A button box hangs under a round handle tube, 20 mm across, on two clamps 260 mm apart. Design the lower half of the clamp; a separate cap closes it from above with two M4 screws, 15 mm to either side of the tube's axis.

The box's top lies 40 mm below the tube's axis. It has a 6.6 mm hole under each clamp, straight below the axis, with 5.5 mm of steel to pass and a nut inside. The box has to be removable, and it must be possible to slide and turn it on the handle before tightening.

People strike the stop button hard: reckon with 200 N, 79 mm below the tube. Forty are needed each year.

A blow brings 200 N × 79 mm = 16 N m, shared by two clamps. Two M4 screws pull with about 4 kN each. With friction of 0.15 on both halves of the tube, one clamp holds roughly 24 N m.

The profile is cut by laser from 15 mm S355: half of a 40 mm ring, with an 18 mm wide foot down to the box. The ring stops 0.5 mm short of the tube's axis, so the halves close on the tube before they meet.

One M6 screw holds the box. It drops in from above through an 11 mm counterbore, and its head seats 26 mm below the axis with 14 mm of foot under it. Once the tube lies in place, the screw can't come out. The M4 threads run right through beside the bore, with 3 mm of steel on either side at the top.

The part in build123d (millimetres):

```python
"""Clamp block. The lower half of a split collar, with the foot that carries the button box.

The tube's axis is the part's z axis, and up is +y. Only in HANDLE_Z and PANEL_AT is height measured along z.
"""

from build123d import *

CLEAR = {4: 4.5, 5: 5.5, 6: 6.6, 8: 9, 10: 11, 16: 17.5, 20: 22}
HANDLE_D = 20
HANDLE_Z = -128
PANEL_H = 77
PANEL_AT = (1040, 205, -206.5)
CLAMP_T = 15
CLAMP_D = 40
CLAMP_FOOT = 18
CLAMP_SCREWS = 15
CLAMP_SLIT = 1
CLAMP_DROP = HANDLE_Z - PANEL_AT[2] - PANEL_H / 2
DOWN = (Align.CENTER, Align.CENTER, Align.MAX)
CUT = Mode.SUBTRACT


def aim(point, way):
    """A place whose z points that way."""
    return Location(Plane(origin=point, z_dir=way))


def holes(spots, d):
    """Round holes in the open sketch."""
    with Locations(*spots):
        Circle(d / 2, mode=CUT)


def bore(places, d, depth):
    """Flat-ended holes, down from each place."""
    with Locations(*places):
        Cylinder(d / 2, depth, align=DOWN, mode=CUT)


CLAMP_SINK = 14
CLAMP_SINK_D = 11


def clamp_screws(y):
    return [aim((x, y, CLAMP_T / 2), (0, 1, 0)) for x in (-CLAMP_SCREWS, CLAMP_SCREWS)]


with BuildPart() as part:
    with BuildSketch():
        Circle(CLAMP_D / 2)
        Rectangle(CLAMP_FOOT, CLAMP_DROP, align=(Align.CENTER, Align.MAX))
        holes([(0, 0)], HANDLE_D)
        split(bisect_by=Plane.XZ.offset(CLAMP_SLIT / 2), keep=Keep.TOP)
    extrude(amount=CLAMP_T)
    bore(clamp_screws(0), 4, CLAMP_D / 2)
    bore([aim((0, 0, CLAMP_T / 2), (0, 1, 0))], CLEAR[6], CLAMP_DROP)
    bore([aim((0, 0, CLAMP_T / 2), (0, 1, 0))], CLAMP_SINK_D, CLAMP_DROP - CLAMP_SINK)

result = part.part
```
